This is the crosspiece at the hips of an animatronic dinosaur, where both legs, the spine and the tail bracket meet. Datum is its middle. The legs are steel tubes, 32 mm outside and 26 mm inside, and come up from below at 150 mm to each side. The spine, a 30 × 30 × 3 mm tube, leaves forward from the middle, rising at 27 degrees. The tail's 3 mm bracket plate is welded underneath.

Cables of 4.5 mm come up inside the legs, two on the left and three on the right. Four go on into the spine. The fifth leaves forward, 42 mm right of the middle, to the tail motor, through a rubber grommet that needs a 12 mm hole.

A visitor's 100 N at the snout, 1.11 m ahead, puts 111 N m on the bar, either twisting it or turning it about the upright. 40 a year, used indoors.

Cables have to turn a corner inside this piece, so it is a hollow section: 40 × 40 × 4 mm square tube in S355, sawn to 340 mm and drilled. The 40 mm face leaves 4 mm on each side of a leg for the weld, and the ends run 4 mm past the legs for the same reason. The face is flat over only 28 mm, so at its sides a leg stands 0.3 mm off the rounded corners, and the weld fills that gap.

Strength doesn't set the size. The 111 N m splits to about 55 N m in each half. At the weakest place, the front hole in the middle, that is only 16 MPa. The 4 mm wall has plenty in hand.

Holes of 22 mm open into each leg and into the spine. They stay inside the 26 mm and 24 mm bores of those tubes, so the welds run on solid wall and a plugless cable end passes easily. The tail's cable gets its own 12 mm hole, 42 mm to the right.

The part in CadQuery (millimetres):

```python
"""Hip bar. z runs from its left end to the right, x forward and y up; its middle is at z = 170."""

import cadquery as cq

TRACK = 150  # each leg from the middle
TUBE_CORNERS = {2: 4, 3: 4, 4: 6}  # by the wall
LOOM_HOLE = 22
HIP_BAR = 40
HIP_WALL = 4
HIP_LENGTH = 340
GROMMET_HOLE = 12
TAIL_CABLE_Y = -42
HIP_HOLES = [*(((0, -1), HIP_LENGTH / 2 + side * TRACK, LOOM_HOLE) for side in (-1, 1)), ((1, 0), HIP_LENGTH / 2, LOOM_HOLE), ((1, 0), HIP_LENGTH / 2 - TAIL_CABLE_Y, GROMMET_HOLE)]
size = HIP_BAR
length = HIP_LENGTH
holes = HIP_HOLES
wall = HIP_WALL

corner = TUBE_CORNERS[wall]
bore = (
    cq.Workplane("XY")
    .rect(size - 2 * wall, size - 2 * wall)
    .extrude(length)
    .edges("|Z")
    .fillet(corner - wall)
)
tube = cq.Workplane("XY").rect(size, size).extrude(length).edges("|Z").fillet(corner).cut(bore)
for (x, y), along, diameter in holes:
    face = cq.Plane(origin=(x * size / 2, y * size / 2, along), xDir=(0, 0, 1), normal=(x, y, 0))
    tube = tube.cut(cq.Workplane(face).circle(diameter / 2).extrude(-2 * wall))

result = tube
```
